We need the front half of a toy robot's hollow head, 200,000 a year, for indoor play. Heights count from the head's underside and depths from the seam with the rear half. The head is held in a body roof that lies from 0.1 to 1.3 mm below the underside, with a flat-sided opening of 10.2 by 6.6 mm that closes round it from front and rear; the head must not turn, must resist 67 N upward and 50 N downward, and passes two 0.6 mm wires down into the body. A face panel 21 by 9.4 mm is cemented in 8.1 mm ahead of the seam; its two lamp tubes, 4.9 mm across, stand 6.7 mm either side of the middle at height 3.9 and reach 1.4 mm behind the panel's back. A 1.7 by 6 mm thread-forming screw comes through the rear half at height 6.8, with its head seated 2 mm behind the seam.

Since the roof closes from front and rear, the neck can carry a flange that no pull can draw through the opening. Each half of the head has half of it: 12.6 by 8.6 mm and 1.2 mm thick, under a neck of 10 by 6.4 mm whose flats stop rotation. A 7.4 by 3.8 mm bore leaves a 1.3 mm wall and room for the wires. The whole neck section is 30 mm², so 67 N gives only 2.2 MPa there. The floor round the neck works harder, as it spans 3.8 mm from the neck to the wall behind the face panel. If half the pull bends a strip of it as wide as the neck, 10 mm, and held at both ends, that is 33.5 × 3.8 / 2 = 64 N mm on 10 × 1.1² / 6 = 2.0 mm³, or about 32 MPa. ABS yields near 40 MPa, so it is enough, but with little to spare. Pressed down, the head rests on the roof.

The part is injection moulded and drawn forward from the seam, with 1.3 mm walls and a 1.1 mm floor. A 1.1 mm wall backs the face panel and has 5.1 mm holes for the lamp tubes. The screw bites into a 3.6 mm boss with a 1.35 mm pilot and holds over 4.8 mm. A lip 0.8 mm high steps into the rear half, so the seam stays in line.

The model, in build123d:

```python
"""Head front."""

import math
from bisect import bisect
from functools import cache
from itertools import accumulate
from build123d import *

FRONT, REAR = -1, 1  # the way along y in which a half shell is drawn from its core
LEFT, RIGHT = 1, -1
BOTH = (LEFT, RIGHT)
WALL, HEAD_WALL = 1.2, 1.3
DRAFT = 1
SLOPE = math.tan(math.radians(DRAFT))
RIB_DRAFT = 0.7
PAST = 2  # lofts run this far past the seam before they are trimmed
TORSO = ((17.5, -4, 4, 6, 6), (20, -10, 10, 11.2, 11), (23, -14.3, 14.3, 14, 13.8), (26, -17.6, 17.6, 15.7, 15.5), (29, -19.7, 19.7, 16.7, 16.5),
         (36, -22.4, 22.4, 18, 17.9), (44, -23.8, 23.8, 18.9, 18.8), (50.5, -23.8, 23.8, 19.1, 19), (55, -22.9, 22.9, 18.8, 18.6), (59.5, -21.8, 21.8, 18.1, 17.8),
         (64, -20.8, 20.8, 17, 16.5), (66, -20.2, 20.2, 16.1, 15.6), (67.3, -18.7, 18.7, 14.7, 14.3), (67.8, -16.4, 16.4, 12.6, 12.4))
LEG = ((8.5, 4, 21.2, 14.6, 13), (12, 4, 22.4, 15.2, 13.8), (16, 4.8, 22, 14.8, 13.5), (21, 6.2, 20.1, 13.2, 12.2), (26, 7, 17.6, 10.6, 10), (29.5, 7, 15, 8, 7.5))
FOOT = ((2, 3.9, 23.6, 24.3, 21.8), (7, 4, 23.5, 23.9, 21.4), (10.5, 4.2, 23, 22.7, 20.2), (13.3, 4.6, 21.8, 20.4, 18.2), (15.2, 5.5, 19.8, 17.4, 15.7),
        (16.4, 7.2, 17, 14.2, 12.6), (17.1, 9.5, 14, 9.5, 8.5))
BRIDGE = ((2.5, -10, 10, 22.4, 20.6), (7, -10, 10, 22.1, 20.3), (10.5, -9.8, 9.8, 21, 19.2), (13, -9.4, 9.4, 18.8, 17.4), (14.6, -9, 9, 15.8, 15), (15.5, -8.5, 8.5, 11, 11))
HIPS = ((9.5, -13, 13, 14.2, 12.8), (15, -13, 13, 13.6, 12.6), (19.5, -12.5, 12.5, 10.8, 10.8), (27.5, -11.5, 11.5, 8.5, 8.5))
PLAN = {TORSO: (0.5, 2.15, 2.15, 2.15, 2.15), LEG: (0.42, 2.8, 2.8, 2.7, 2.7), FOOT: (0.4, 4, 8, 2.9, 5), BRIDGE: (0.5, 6, 8, 6, 8), HIPS: (0.5, 5, 5, 5, 5)}
TOP_Z = TORSO[-1][0]
HEAD_Z = TOP_Z + 0.1
HEAD = ((-1, -12.7, 12.7, 10.9, 11), (1.6, -15.1, 15.1, 12.4, 13.2), (4, -15.7, 15.7, 12.7, 13.6), (7, -14.4, 14.4, 12.1, 12.2), (9.2, -12, 12, 10.7, 10),
        (10.9, -8.2, 8.2, 7.7, 6.8), (11.8, -3.8, 3.8, 3.7, 3.2), (12, -0.6, 0.6, 0.6, 0.5))
PLAN[HEAD] = (0.5, 2.2, 2.2, 2.2, 2.2)
EAR_AT, EAR = (9.3, 0, 10.1), (1.9, 2.8)  # radius across, radius along y
VISOR_OUTLINE = ((7.2, -0.4), (9.7, 1.5), (10.6, 3.7), (9.4, 6.3), (5.5, 8.6), (0, 9.4))
EYE_X = 6.7
EYE_Z = 3.9
UPPER_ARM = ((-18.5, 4.3, 11.8, 2.6, 5.6), (-14.6, 3.9, 11.5, 2.5, 5.3), (-10.2, 3.2, 10.4, 2.6, 4.7), (-6.7, 2, 8.8, 2.8, 4), (-2.9, -0.4, 6.1, 3.2, 3.5), (-1.2, -1.4, 4.6, 3.2, 3.2))
PLAN[UPPER_ARM] = (0.5, 2.3, 2.3, 2.3, 2.3)
SMALL = dict(d=1.7, pilot=1.35, clear=1.9, boss=3.6, well=3.8)
THIN = 1.1  # inner walls and ribs
PLAY = 0.15  # between moulded pieces
LIP_INSET, LIP_H, LIP_PLAY = 0.7, 0.8, 0.1
NECK, NECK_FLANGE, NECK_BORE, NECK_FLANGE_T = (10, 6.4), (12.6, 8.6), (7.4, 3.8), 1.2
HEAD_SCREW_Z, VISOR_SEAT_Y, EYE_TUBE_D = 6.8, -8.1, 4.9


def flowing(rows, count=240):
    """Many rows on curves that pass through the given ones and never overshoot them."""
    steps = [math.hypot(b[0] - a[0], max(abs(v - u) for u, v in zip(a[1:], b[1:]))) for a, b in zip(rows, rows[1:])]
    rates = [[(v - u) / h for u, v in zip(a, b)] for a, b, h in zip(rows, rows[1:], steps)]
    slopes = [rates[0], *([2 * p * q / (p + q) if p * q > 0 else 0 for p, q in zip(a, b)] for a, b in zip(rates, rates[1:])), rates[-1]]
    run, out = [0, *accumulate(steps)], []
    for i in range(count + 1):
        k = min(bisect(run, run[-1] * i / count), len(steps)) - 1
        t, h = (run[-1] * i / count - run[k]) / steps[k], steps[k]
        out.append([(1 + 2 * t) * (1 - t) ** 2 * a + t * (1 - t) ** 2 * h * p + t * t * (3 - 2 * t) * b + t * t * (t - 1) * h * q
                    for a, b, p, q in zip(rows[k], rows[k + 1], slopes[k], slopes[k + 1])])
    return out


def set_in(rows, inset):
    """The rows of the surface that lies inset under the given one (over it, if negative)."""
    out, way = [], math.copysign(1, inset)
    for z, *_ in rows:
        near = [(r, math.sqrt(inset ** 2 - (r[0] - z) ** 2)) for r in rows if abs(r[0] - z) < abs(inset)]
        row = [z, *(s * way * min(way * s * r[i] - d for r, d in near) for i, s in ((1, -1), (2, 1), (3, 1), (4, 1)))]
        if rows[0][0] + inset <= z <= rows[-1][0] - inset and min(row[2] - row[1], *row[3:]) > 1:
            out.append(row)
    return out


def at_even_steps(points, count):
    run = [0, *accumulate(math.dist(a, b) for a, b in zip(points, points[1:]))]
    spots = [(min(bisect(run, s := run[-1] * i / (count - 1)), len(run) - 1) - 1, s) for i in range(count)]
    return [[u + (v - u) * (s - run[k]) / (run[k + 1] - run[k]) for u, v in zip(points[k], points[k + 1])] for k, s in spots]


def half_section(row, plan, side, tilt):
    """One level of a half body: two superellipse quarters that lean in from the seam by the draft."""
    z, x0, x1, depth = *row[:3], row[3 if side == FRONT else 4]
    crown, quarters = x0 + plan[0] * (x1 - x0), []
    for edge, across, along in ((x0, *plan[1:3]), (x1, *plan[3:])):
        lean, past = math.copysign(SLOPE, edge - crown), min(PAST, depth / 2)
        curve = [(math.cos(t) ** (2 / across), math.sin(t) ** (2 / along)) for t in (math.pi / 2 * k / 200 for k in range(200))]
        quarters.append([(edge + lean * past, -past), *((crown + (edge - crown - lean * depth * v) * u, depth * v) for u, v in curve)])
    points = [Vector(x, side * d, z + tilt * d) for x, d in at_even_steps([*quarters[0], (crown, depth), *quarters[1][::-1]], 27)]
    return Wire([Edge.make_spline(points, parameters=list(range(len(points)))), Edge.make_line(points[-1], points[0])])


@cache
def sculpted(rows, side, inset=0):
    """The front or rear half of a sculpted body, or of the room inset under it. Its flat ends have draft too."""
    fine = flowing(rows)
    levels = at_even_steps(set_in(fine, inset) if inset else fine, 34 if rows is TORSO else 16)
    z0, z1 = rows[0][0], rows[-1][0]
    return Solid.make_loft([half_section(r, PLAN[rows], side, math.tan(math.radians(RIB_DRAFT)) * (z0 + z1 - 2 * r[0]) / (z1 - z0)) for r in levels])


def toward(side):
    return (0, side, 0)


def seam(side, y=0):
    """The plane whose top is the given side of the seam."""
    return Plane((0, y, 0), x_dir=(1, 0, 0), z_dir=toward(side))


def drafted(origin, normal, side, angle=RIB_DRAFT):
    """A plane along the pull that falls away from its normal with the distance from the seam."""
    return Plane(origin, z_dir=Vector(normal) + Vector(toward(side)) * math.tan(math.radians(angle)))


def drawn(outline, plane, start, end, angle=RIB_DRAFT):
    """A prism along the plane's normal, true to the outline in that plane, that narrows along the normal by the angle (widens, if negative)."""
    face = plane.offset(start) * outline.face()
    prism = Solid.extrude(face, plane.z_dir * (end - start))
    return prism.draft([f for f in prism.faces() if abs(f.normal_at().dot(plane.z_dir)) < 0.5], plane, angle)


def along_y(outline, side, y, start, end, angle=RIB_DRAFT):
    """The same for an outline in x and z that is true at y and narrows toward the given side, from start to end on that side of the seam."""
    return drawn(outline, Plane.XZ.offset(-side * y), *sorted(-side * (v - y) for v in (start, end)), -side * angle)


def oblong(x0, x1, y0, y1, radius=0):
    with BuildSketch() as outline:
        with Locations(((x0 + x1) / 2, (y0 + y1) / 2)):
            if radius * 2 >= min(abs(x1 - x0), abs(y1 - y0)) - 1e-6:
                SlotOverall(*sorted((abs(x1 - x0), abs(y1 - y0)), reverse=True), rotation=90 * (abs(y1 - y0) > abs(x1 - x0)))
            elif radius:
                RectangleRounded(abs(x1 - x0), abs(y1 - y0), radius)
            else:
                Rectangle(abs(x1 - x0), abs(y1 - y0))
    return outline.sketch


def disc(x, y, d):
    with BuildSketch() as outline:
        with Locations((x, y)):
            Circle(d / 2)
    return outline.sketch


def lead_in(d, at, way, size=0.3):
    """The chamfer at the mouth of a hole that runs from at along way."""
    return Solid.make_cone(d / 2 + 2 * size, d / 2 - 0.1, 2 * size + 0.1, Plane(Vector(at) - Vector(way) * size, z_dir=way))


def ellipsoid(across, along, blunt=0):
    """A body of revolution about z, with blunt taken off each end."""
    with BuildPart() as part:
        with BuildSketch(Plane.XZ.rotated((0, 0, 90))):
            Ellipse(across, along)
            if blunt:
                Rectangle(3 * across, 2 * (along - blunt), mode=Mode.INTERSECT)
            split(bisect_by=Plane.YZ)
        revolve(axis=Axis.Z)
    return part.part


def mirrored(points):
    """A chain of points and its mirror image about x = 0, from +x to -x."""
    return [*points, *((-x, z) for x, z in points[::-1] if x)]


def lip(bodies, inset, clear, floor):
    """The step of the seam: the outline of the bodies, set in, above floor and less the places in clear."""
    with BuildPart() as step:
        with BuildSketch(Plane.XZ):
            for rows in bodies:
                edge = [(r[2], r[0]) for r in at_even_steps(set_in(flowing(rows), inset), 30)]
                with BuildLine():
                    Spline(*edge)
                    Polyline(edge[-1], (0, edge[-1][1]), (0, edge[0][1]), edge[0])
                make_face()
            for place in (oblong(-1, 40, -5, floor), *clear):
                add(place, mode=Mode.SUBTRACT)
            mirror(about=Plane.YZ)
        extrude(amount=-LIP_H)
    return step.part


def visor_outline(gap=0):
    """The visor seen from the front, open at the bottom; gap makes it smaller."""
    with BuildSketch() as outline:
        with BuildLine():
            edge = Spline(*mirrored([(x * (1 - gap / 10), 3.7 + (z - 3.7) * (1 - gap / 5.7)) for x, z in VISOR_OUTLINE]))
            Line(edge @ 1, edge @ 0)
        make_face()
    return outline.sketch


def head_form(side, inset=0, floor=0):
    with BuildPart() as form:
        add(sculpted(HEAD, side, inset))
        split(bisect_by=drafted((0, 0, floor), (0, 0, -1), side), keep=Keep.BOTTOM)
    return form.part


def head_skin(side):
    with BuildPart() as skin:
        add(head_form(side))
        for hand in BOTH:
            add(ellipsoid(*EAR).moved(Location((hand * EAR_AT[0], *EAR_AT[1:]), (90, 0, 0))))
        split(bisect_by=seam(side))
    return skin.part


def visor_prism(gap, widen, y0=VISOR_SEAT_Y, y1=-14):
    """The visor's outline drawn forward from its seat."""
    return Solid.make_loft([(Plane.XZ.offset(-y) * visor_outline(g)).wire() for y, g in ((y0, gap), (y1, gap - widen * (y0 - y1) * SLOPE))], ruled=True)


def neck(side):
    """Half of the hollow neck with its flange; its flats keep the head from turning"""
    under = TOP_Z - WALL - PLAY - HEAD_Z
    with BuildPart() as stem:
        with BuildSketch(Plane.XY.offset(under - NECK_FLANGE_T)):
            SlotOverall(*NECK_FLANGE)
        extrude(amount=NECK_FLANGE_T)
        split(bisect_by=drafted((0, 0, under - 0.02), (0, 0, 1), side), keep=Keep.BOTTOM)
        split(bisect_by=drafted((0, 0, under - NECK_FLANGE_T + 0.02), (0, 0, -1), side), keep=Keep.BOTTOM)
        with BuildSketch(Plane.XY.offset(under - 0.5)):
            SlotOverall(*NECK)
        extrude(amount=1 - under)
        split(bisect_by=seam(side))
    return stem.part


def head_lip(play=0):
    return lip((HEAD,), LIP_INSET - play, (), HEAD_WALL + 0.7 - play)


@cache
def head_outside(side):
    with BuildPart() as outside:
        add(head_skin(side))
        add(neck(side))
        if side == FRONT:
            add(head_lip())
            add(visor_prism(0, 1), mode=Mode.SUBTRACT)
        else:
            add(along_y(disc(0, HEAD_SCREW_Z, SMALL["well"]), REAR, LIP_H + WALL, LIP_H + WALL, 16, -RIB_DRAFT), mode=Mode.SUBTRACT)
    return outside.part


@cache
def head_inside(side):
    """The room in a head half, round its screw boss"""
    with BuildPart() as room:
        add(head_form(side, HEAD_WALL, HEAD_WALL - 0.2))
        if side == FRONT:
            split(bisect_by=seam(REAR, VISOR_SEAT_Y + THIN))
            add(along_y(disc(0, HEAD_SCREW_Z, SMALL["boss"]), FRONT, 0, -3, 9, -RIB_DRAFT), mode=Mode.SUBTRACT)
            add(along_y(disc(0, HEAD_SCREW_Z, SMALL["pilot"]), FRONT, 0, -3, -VISOR_SEAT_Y - THIN, 0.5))
            add(lead_in(SMALL["pilot"], (0, LIP_H, HEAD_SCREW_Z), toward(FRONT)))
            add([along_y(disc(hand * EYE_X, EYE_Z, EYE_TUBE_D + 0.2), FRONT, -VISOR_SEAT_Y, 5, 0.3 - VISOR_SEAT_Y) for hand in BOTH])
        else:
            add(along_y(disc(0, HEAD_SCREW_Z, SMALL["well"] + 2 * THIN), REAR, 0, -3, 16, -RIB_DRAFT), mode=Mode.SUBTRACT)
            add(along_y(disc(0, HEAD_SCREW_Z, SMALL["clear"]), REAR, 0, -1, LIP_H + WALL + 0.5))
            add(head_lip(LIP_PLAY))
        with BuildSketch(Plane.XY.offset(-3.5)):
            SlotOverall(*NECK_BORE)
        extrude(amount=5.2)
    return room.part


outside = head_outside(FRONT)
inside = head_inside(FRONT)

with BuildPart() as shell:
    add(outside)
    add(inside, mode=Mode.SUBTRACT)

result = shell.part
```
